When a close helmet's hinged chin plate shuts, a stop on each side of the skull must catch its rear edge and keep it off the jaw. The skull is 1.5 mm steel with a 4.2 mm hole; the arriving edge is 1.5 mm thick and runs from 1 to 2.5 mm off the skull's surface, its line 3.6 mm from the hole's centre. A push on the chin puts 170 N on each stop, sideways. Inside, padding covers the stop, which may stand at most 3 mm proud there. With two in each helmet, 1,200 are needed a year.

The head is 7 mm across, so its 3.5 mm radius meets the edge with about 0.1 mm to spare. Its side is straight for 3.5 mm, 1 mm more than the edge needs, so the plate cannot ride up on to the dome. The dome adds 1 mm, but it still meets the side at a corner of about 122°, which is drawn sharp. This must be broken by 0.3 mm on the lathe, which leaves 0.7 mm of straight side beyond the edge.

A 4 mm shank goes through the hole. With the force at the edge's outer face, the bending stress is at most 170 × 2.5 / 6.28 ≈ 68 MPa, low for S235 mild steel. That steel is also soft enough to peen.

The stud is turned from bar with a long tail, which is hammered over inside the skull to a head 6 mm wide and 1.4 mm high. This stays within the 3 mm allowed under the padding.

CAD program (FreeCAD, mm):

```python
"""Stop stud."""

import math

import FreeCAD as App
import Part
from FreeCAD import Vector

SHEET = 1.5
RIVET_D = 4
SLACK = 0.1  # 1.5 times this is left under the inner head, which in truth is hammered down on to the curved skull
STOP_HEAD = (7, 1)
STOP_H = 3.5
STOP_PEEN = (6, 1.4)
PEEN_GRIP = SHEET + 1.5 * SLACK
head = STOP_HEAD
shank = RIVET_D
grip = PEEN_GRIP
tail = STOP_PEEN
neck = STOP_H


def dome_radius(diameter, height):
    return ((diameter / 2) ** 2 + height**2) / (2 * height)


def dome_rise(diameter, height):
    """Height of the dome over its rim, halfway out from the axis."""
    radius = dome_radius(diameter, height)
    return math.sqrt(radius**2 - (diameter / 4) ** 2) - (radius - height)


top, bottom = Vector(0, 0, neck + head[1]), Vector(0, 0, -grip - tail[1])
corners = [
    Vector(head[0] / 2, 0, neck),
    Vector(head[0] / 2, 0, 0),
    Vector(shank / 2, 0, 0),
    Vector(shank / 2, 0, -grip),
    Vector(tail[0] / 2, 0, -grip),
]
head_dome = Part.Arc(top, Vector(head[0] / 4, 0, neck + dome_rise(*head)), corners[0]).toShape()
tail_dome = Part.Arc(corners[-1], Vector(tail[0] / 4, 0, -grip - dome_rise(*tail)), bottom).toShape()
axis = Part.LineSegment(bottom, top).toShape()
profile = Part.Wire([head_dome, *Part.makePolygon(corners).Edges, tail_dome, axis])
pin = Part.Face(profile).revolve(Vector(0, 0, 0), Vector(0, 0, 1), 360)

result = pin
Part.show(result)
```
